Front shell of a wall-hung 32-inch touch display; glass, display module and rear cover fasten to it. Datum: picture centre on the front face, x right and y up from behind, z rearward. Millimetres.

- Shows a picture of 698.4 x 392.9 that may sit 2 off centre.
- Glass, 726 x 420, seals behind it on foam with an opening of 706 x 400.5.
- Glass blocks need 4 mm pins at (±280, 217), (±280, −216), (±369.5, 183.5) and (±369.5, −182.5).
- The display module enters from behind. Its feet, 40 wide, reach x ±381.5 and y ±229, and need M4 studs at (±140, ±222) and (±374.5, ±140).
- Rear cover, 780 x 470, lands at z 38.8. M4 screws: x 0, ±175, ±350 at y ±227; y ±67.5, ±202.5 at x ±380.
- M4 earth stud in the bottom wall, x −190. Its 8 mm washer needs bare steel inside.
- 150 N by hand at a side edge.
- Front unmarked, wiped wet.
- Outline within 870 x 530.
- 1,000 a year.

The cover needs a rim to land on and the front must stay clean, so this is a tray of 1.2 mm DC01, 790 x 478 mm, with walls 38.8 mm deep and return flanges 22 mm wide. It is laser cut, folded eight times, welded at the corners and powder coated, with the earth stud and the steel under its washer masked.

The window is 704 x 398.5 mm. That leaves 2.8 mm round the picture, more than the 2 mm it may wander.

The flanges have 18 holes of 5.4 mm for clinch nuts. They are narrower than the walls are deep, so a gooseneck punch can fold them. Slits at the ends of the long folds let that punch fit between the side flanges.

Studs and pins are welded on from inside after folding, which leaves the face unmarked. The flanges are notched above them for the stud gun: 44 mm wide over the studs, so that the 40 mm feet also pass, and 22 mm over the pins.

CAD program (FreeCAD, mm):

```python
"""Front frame."""

import FreeCAD as App
import Part
from FreeCAD import Vector

T = 1.2  # sheet; every inside bend radius is one thickness
SEAM, SLIT = 0.2, 0.5  # seams, slits and corner reliefs are welded shut and dressed round before coating; drawn open
WIDTH = 790
HEIGHT = 478
FRAME_D, RETURN = 38.8, 22  # return flange's width
WINDOW, WINDOW_R = (704, 398.5), 2  # round an active area of 698.4 x 392.9
SCREW_X, SCREW_Y, SCREW_PITCH_X, SCREW_PITCH_Y = 380, 227, 175, 135
STUD_D = 4
CLINCH = {4: (5.4, 7.9, 2), 6: (8.7, 11, 4)}  # shank, body, height
GLASS = (726, 420, 3)
MODULE = (719, 414, 20)
BLOCK, BLOCK_PITCH, GLASS_PLAY = (30, 12, 6), (560, 366), 1  # the glass stands on the lower two blocks
FOOT_W = 40
FOOT_PITCH = 280
STUD_Y = 15
GUN_ROOM = 21  # over each weld stud and pin, for a stud gun's nose 20 across and 40 long
NOTCH_W = FOOT_W + 4  # lets a bracket's foot pass the return flange
NOTCH_X, NOTCH_Y = (size / 2 + STUD_Y + GUN_ROOM / 2 for size in MODULE[:2])
PIN_NOTCH_W = GUN_ROOM + GLASS_PLAY
PIN_NOTCH_X, PIN_NOTCH_Y = ((size + GLASS_PLAY + BLOCK[1] + PIN_NOTCH_W) / 2 for size in GLASS[:2])
BOND_X = -190  # the frame's earth stud

X, Y, Z = Vector(1, 0, 0), Vector(0, 1, 0), Vector(0, 0, 1)


def row(pitch, count=2):
    return [(i - (count - 1) / 2) * pitch for i in range(count)]


def corners(pitch, at=(0, 0)):
    return [(at[0] + x, at[1] + y) for y in row(pitch[1]) for x in row(pitch[0])]


def box(length, width, height, at=(0, 0, 0)):
    """Box standing on the point at, centred in X and Y."""
    return Part.makeBox(length, width, height, Vector(at[0] - length / 2, at[1] - width / 2, at[2]))


def rounded(solid, axis, radius):
    """Box with its edges along the axis rounded."""
    return solid.makeFillet(radius, [e for e in solid.Edges if abs(e.Curve.Direction.dot(axis)) > 0.99])


COVER_SCREWS = [(x, y) for y in (SCREW_Y, -SCREW_Y) for x in row(SCREW_PITCH_X, 5)]
COVER_SCREWS += [(x, y) for x in row(2 * SCREW_X) for y in row(SCREW_PITCH_Y, 4)]
BOND_SEAT = Vector(BOND_X, -HEIGHT / 2, FRAME_D / 2)


def folded(across, along):
    """Folded sheet with two walls and their return flanges, running along Y."""
    outside = rounded(box(across, along, FRAME_D), Y, 2 * T)
    inside = rounded(box(across - 2 * T, along, FRAME_D - 2 * T, (0, 0, T)), Y, T)
    mouth = box(across - 2 * RETURN, along, FRAME_D / 2, (0, 0, FRAME_D / 2))
    return outside.cut(inside).cut(mouth).removeSplitter()


frame = folded(WIDTH, HEIGHT - 4 * T).fuse(
    folded(HEIGHT, WIDTH - 4 * T).rotated(Vector(0, 0, 0), Z, 90)
).removeSplitter()

# The walls lap at the corners, with a relief at the end of each bend
for x in row(WIDTH - T):
    frame = frame.fuse(box(T, HEIGHT, FRAME_D - 4 * T, (x, 0, 2 * T)))
frame = frame.removeSplitter()
for y in row(HEIGHT - T):
    frame = frame.fuse(box(WIDTH - 2 * (T + SEAM), T, FRAME_D - 4 * T, (0, y, 2 * T)))
frame = frame.removeSplitter()

# The long folds end in slits, so that their punch fits between the side flanges
for x in row(WIDTH - 4 * T - RETURN):
    for side in (1, -1):
        slit = box(RETURN, 4 * T, SLIT, (0, 0, -SLIT / 2)).rotated(Vector(0, 0, 0), X, -45 * side)
        frame = frame.cut(slit.translated(Vector(x, side * (HEIGHT / 2 - T), T)))

frame = frame.cut(rounded(box(*WINDOW, T), Z, WINDOW_R))

# Mitres and nut holes of the return flanges, and their notches over bracket feet and block pins
back = FRAME_D - 2 * T
for x, y in corners((WIDTH - RETURN, HEIGHT - RETURN)):
    mitre = box(2 * RETURN, SEAM * 2**0.5, 2 * T, (0, 0, back))
    mitre = mitre.rotated(Vector(0, 0, 0), Z, 45 if x * y > 0 else -45)
    frame = frame.cut(mitre.translated(Vector(x, y, 0)))
for x, y in COVER_SCREWS:
    frame = frame.cut(Part.makeCylinder(CLINCH[4][0] / 2, 2 * T, Vector(x, y, back)))
for x in row(FOOT_PITCH):
    frame = frame.cut(box(NOTCH_W, 2 * NOTCH_Y, 2 * T, (x, 0, back)))
for y in row(FOOT_PITCH):
    frame = frame.cut(box(2 * NOTCH_X, NOTCH_W, 2 * T, (0, y, back)))
for x in row(BLOCK_PITCH[0]):
    frame = frame.cut(box(PIN_NOTCH_W, 2 * PIN_NOTCH_Y, 2 * T, (x, 0, back)))
for y in row(BLOCK_PITCH[1]):
    frame = frame.cut(box(2 * PIN_NOTCH_X, PIN_NOTCH_W, 2 * T, (0, y, back)))

frame = frame.cut(Part.makeCylinder(STUD_D / 2, T, BOND_SEAT, Y))

result = frame.removeSplitter()
Part.show(result)
```
